- Inner core of a drone's propeller blade. The blade's outer skin, 30 percent glass-filled nylon 6, is moulded over it. Four per aircraft, 1,200 a year.
- Datum: the blade's pivot, X toward the tip, leading edge at +Y.
- Blade thickness: 9.8 mm at the pivot eye (36 mm across, 12.2 mm bore), 9.3 at x = 48, 7.7 at 120, 5.7 at 250, 4.7 at 320, 2.1 at the tip, x = 468. Chord: 44, 77, 65 and 56 mm at x = 48, 120, 250 and 320; pitch there 9, 17, 11 and 9°.
- Our moulder keeps solid sections under 4.5 mm to avoid voids.
- The second shot must not push the core off centre.
- The root pulls with 2.7 kN at 2,800 rpm.

The core exists to split a thick blade into sections that can be moulded sound. It is the same glass-filled nylon as the skin, so the two shots bond and shrink alike.

It follows the blade's middle line from the root to x = 320. Beyond that the blade soon falls under 4.5 mm and needs no core. The spar is 4.2 mm at its thickest, at x = 48, which leaves about 2.5 mm of skin on each side there. It thins to 1.2 mm at the end, and its edges taper so that the skin closes round them.

Round the pivot it becomes an eye, 30 mm across and 3 mm thick, with 3.4 mm of skin above and below, except under the friction ring's groove.

Eight pips, 3 mm across, reach the blade's surface on both faces and hold the core's height in the second mould. Three stand in a row at x = 100, 200 and 300, y = 6. Alone they would let the core tip about that row, and nothing would hold the eye, 100 mm from the nearest pip: a difference of 1 bar across its 590 mm² pushes with 59 N, enough to lay it on the mould's lower face, with 6.8 mm of solid skin above it where 4.5 mm is the limit. So three more stand evenly round the eye on a 24 mm circle, one of them toward the tip, and two at x = 100 and 200, y = -10. Those round the eye end above at the floor of the friction ring's groove. Between pips the core can still bow, and the first blades, cut across, must show by how much; from x = 120 outward the skin stays under 4.5 mm even if the core touches the mould.

The pips alone would also let the core swing round the bore's pin. A groove along X, 1 mm wide and 1 mm deep, therefore crosses the lower end of the pip at x = 300. The skin's designer is asked for a key in the second mould to fit it, 0.9 mm wide, 0.9 mm high and 3 mm long. The gate is on a flat at the root end, so the glass fibres run along the blade, in line with the pull.

The model, in CadQuery:

```python
"""Anticlockwise spar."""

import math
import cadquery as cq

SLEEVE_D = 12
ROOT_D = 36
ROOT_T = 9.8
BLADE_BORE = SLEEVE_D + 0.2
BLADE_LAND = 0.8
BLADE_CAMBER = 0.01
BLADE_GATE, SPAR_GATE = (5, 4), (4, 2.8)
FRICTION_RING, FRICTION_GROOVE = (21, 3), (4, 2.35)  # an O-ring in the eye, squeezed by 15 %; its groove's width and depth
BLADE = [(7, 14, -14, 8.6, 0, 0), (24, 15.5, -17, 9, 1, 0), (48, 17, -27, 9.3, 9, 0.5), (80, 22, -41, 8.5, 16, 2), (120, 27, -50, 7.7, 17, 4),
         (150, 27, -50, 7.2, 15.5, 6), (180, 26, -49, 6.7, 14, 8.5), (250, 23, -42, 5.7, 11, 15), (320, 20, -36, 4.7, 9, 22), (390, 17, -33, 3.6, 7.5, 30), (440, 16, -30, 2.7, 6.5, 36), (468, 15, -29, 2.1, 6, 40)]
SPAR = [(0.12, 0.88, 2.8), (0.1, 0.82, 3.6), (0.07, 0.66, 4.2), (0.05, 0.64, 3.8), (0.05, 0.61, 3.3), (0.05, 0.59, 3), (0.05, 0.56, 2.6), (0.07, 0.5, 1.9), (0.14, 0.38, 1.2)]
SPAR_EYE_D, SPAR_EYE_T, PIP_D, PIPS_X, PIPS_Y = 30, 3, 3, (100, 200, 300), 6  # the pips hold its height in the second mould
EYE_PIPS_D, TAIL_PIPS_Y, KEY_GROOVE = 24, -10, 1  # pips round the eye, and two off the row against tipping; the groove's width and depth, for a key against swinging


def tan(degrees):
    return math.tan(math.radians(degrees))


def camber(row, hand, t):
    """The blade's middle line, from the leading edge (t = 0) to the trailing edge (t = 1)."""
    x, lead, trail, _, pitch, rise = row
    y = lead + (trail - lead) * t
    return cq.Vector(x, hand * y, rise + y * tan(pitch) + BLADE_CAMBER * min(pitch, 10) * (lead - trail) * t * (1 - t))


def half_thickness(row, t):
    """An even oval at the root; further out an aerofoil, thickest at a quarter of the chord, whose thin tail keeps the mass forward against flutter."""
    foil = min(row[4], 9) / 9
    u = t ** (1 - foil / 2)
    return (BLADE_LAND + (row[3] - BLADE_LAND) * (4 * u * (1 - u)) ** (0.8 + foil * (u > 0.5))) / 2


def lens(middle, halves):
    """A section about a middle line, with a small land at each edge."""
    upper, lower = [[point + cq.Vector(0, 0, side * half) for point, half in zip(middle, halves)] for side in (1, -1)]
    return cq.Wire.assembleEdges([
        cq.Edge.makeSpline(upper),
        cq.Edge.makeLine(upper[-1], lower[-1]),
        cq.Edge.makeSpline(lower),
        cq.Edge.makeLine(lower[0], upper[0]),
    ])


def blade_foil(hand):
    marks = (0, 0.03, 0.1, 0.25, 0.45, 0.7, 0.9, 1)
    sections = [lens([camber(row, hand, t) for t in marks], [half_thickness(row, t) for t in marks]) for row in BLADE]
    return cq.Workplane(obj=cq.Solid.makeLoft(sections))


def blade_outside(hand):
    """Skin and spar as one."""
    root = cq.Workplane("XY").circle(ROOT_D / 2).extrude(ROOT_T / 2, both=True, taper=2)
    # a flat for the gate
    flat = cq.Workplane("XY", origin=(-ROOT_D / 2, 0, 0)).box(1.5, *BLADE_GATE, centered=(False, True, True))
    bore = cq.Workplane("XY").cylinder(4 * ROOT_T, BLADE_BORE / 2)
    # groove for the friction ring
    groove = (
        cq.Workplane("XY", origin=(0, 0, ROOT_T / 2))
        .circle((sum(FRICTION_RING) + FRICTION_GROOVE[0]) / 2)
        .circle((sum(FRICTION_RING) - FRICTION_GROOVE[0]) / 2)
        .extrude(-FRICTION_GROOVE[1])
    )
    return blade_foil(hand).union(root).union(flat).cut(bore).cut(groove)


def spar_room(hand):
    """The spar, without its bore and key groove, and with its pips left long."""
    marks, swell = (0, 0.15, 0.4, 0.7, 1), (0, 0.7, 1, 0.6, 0)
    sections = [lens([camber(row, hand, start + (end - start) * t) for t in marks], [(BLADE_LAND + (thick - BLADE_LAND) * share) / 2 for share in swell])
                for row, (start, end, thick) in zip(BLADE, SPAR)]
    eye = cq.Workplane("XY").cylinder(SPAR_EYE_T, SPAR_EYE_D / 2)
    # a flat for the gate
    flat = cq.Workplane("XY", origin=(-SPAR_EYE_D / 2, 0, 0)).box(1.5, *SPAR_GATE, centered=(False, True, True))
    pips = (
        cq.Workplane("XY")
        .pushPoints([(x, hand * PIPS_Y) for x in PIPS_X] + [(x, hand * TAIL_PIPS_Y) for x in PIPS_X[:2]])
        .cylinder(2 * BLADE[-1][5], PIP_D / 2)
    )
    # the first is toward the tip
    eye_pips = cq.Workplane("XY").polarArray(EYE_PIPS_D / 2, 0, 360, 3).cylinder(2 * BLADE[-1][5], PIP_D / 2)
    return cq.Workplane(obj=cq.Solid.makeLoft(sections, True)).union(eye).union(flat).union(pips).union(eye_pips)


def spar(hand):
    outside = blade_outside(hand)
    # the key's groove, cut up from the blade's lower face into the last pip
    groove = (
        cq.Workplane("XY", origin=(PIPS_X[-1], hand * PIPS_Y, 0))
        .box(2 * PIP_D, KEY_GROOVE, 2 * BLADE[-1][5])
        .cut(outside.translate((0, 0, KEY_GROOVE)))
    )
    return spar_room(hand).intersect(outside).cut(groove)


result = spar(1)
```
